To switch a microscope between eyepieces and camera, the operator pulls or pushes a 4 mm rod that comes out of the housing's flat side, and needs something to hold it by. The rod's end carries an M4 thread 9 mm long; it stands 15 mm out of the wall when pushed in and 42 mm when pulled. A spring catch of 3 to 6 N holds each position. Fingers touch this part all day, and it is wiped with alcohol. Build 12 a year.

Fingertips must be able to pull it from its inner position, where the rod stands only 15 mm out. The knob is therefore a slim cylinder, 8 mm across and 20 mm long, that covers the last 8 mm of the rod. Pushed in, it still keeps 7 mm off the wall.

Its base narrows to 5.6 mm, and the outer edge is chamfered by 0.5 mm. The M4 thread is 10 mm deep, so the rod does not reach its end.

I turn it from 303 stainless bar, tap it and part it off; a second holding chamfers the crown. Polished, it stands up to alcohol and daily handling.

The part in build123d (millimetres):

```python
"""Selector knob, drawn pulled out; z runs outward along the rod, from 52 mm inside the housing's flat side."""

import math
from functools import cache
from build123d import *

UP = (0, 0, 1)
DOWN = (0, 0, -1)
CUT = Mode.SUBTRACT


def grid(xs, ys, zs):
    """Every point with one of these x, y and z."""
    xs, ys, zs = (v if isinstance(v, tuple) else (v,) for v in (xs, ys, zs))
    return [(x, y, z) for x in xs for y in ys for z in zs]


QUARTER, QUARTER_PITCH = 6.35, 1.27  # 1/4-20 UNC
PITCH = {2: 0.4, 3: 0.5, 4: 0.7, 5: 0.8, 6: 1, 8: 1.25, 12: 1.75, QUARTER: QUARTER_PITCH}
TAP_DRILL, POINT = {3: 2.5, 4: 3.3, 5: 4.2, 6: 5, 8: 6.8, 12: 10.2}, math.tan(math.radians(31)) / 2  # a drill's point, in diameters
SELECTOR_KNOB = (86, 106)
SELECTOR_THREAD = 9


def bosses(d, length, places, way=UP, mode=Mode.ADD):
    with Locations(*[Plane(p, z_dir=way) for p in places]):
        Cylinder(d / 2, length, align=(Align.CENTER, Align.CENTER, Align.MIN), mode=mode)


def holes(d, depth, places, way=DOWN):
    bosses(d, depth, places, way, CUT)


def cones(mouth, tip, depth, places, way):
    with Locations(*[Plane(p, z_dir=way) for p in places]):
        Cone(mouth / 2, tip / 2, depth, align=(Align.CENTER, Align.CENTER, Align.MIN), mode=CUT)


def drillings(d, depth, places, way=DOWN):
    """Blind holes that end in the drill's point."""
    holes(d, depth, places, way)
    cones(d, 0, POINT * d, [Vector(p) + Vector(way) * depth for p in places], way)


def taps(size, depth, places, way=DOWN, past=3):
    """Blind tapped holes, drilled `past` pitches deeper than their thread."""
    drillings(TAP_DRILL[size], depth + past * PITCH[size], places, way)
    holes(size, depth, places, way)


def turned(points, mode=Mode.ADD):
    """A section of (radius, z) points, revolved about z."""
    with BuildSketch(Plane.XZ) as section:
        Polygon(*points, align=None)
    revolve(section.sketch, Axis.Z, mode=mode)


@cache
def make_selector_knob():
    low, top = SELECTOR_KNOB
    with BuildPart() as knob:
        turned([(0, low), (2.8, low), (4, low + 2), (4, top - 0.5), (3.5, top), (0, top)])
        taps(4, SELECTOR_THREAD + 1, grid(0, 0, low), UP)
    return knob.part


result = make_selector_knob()
```
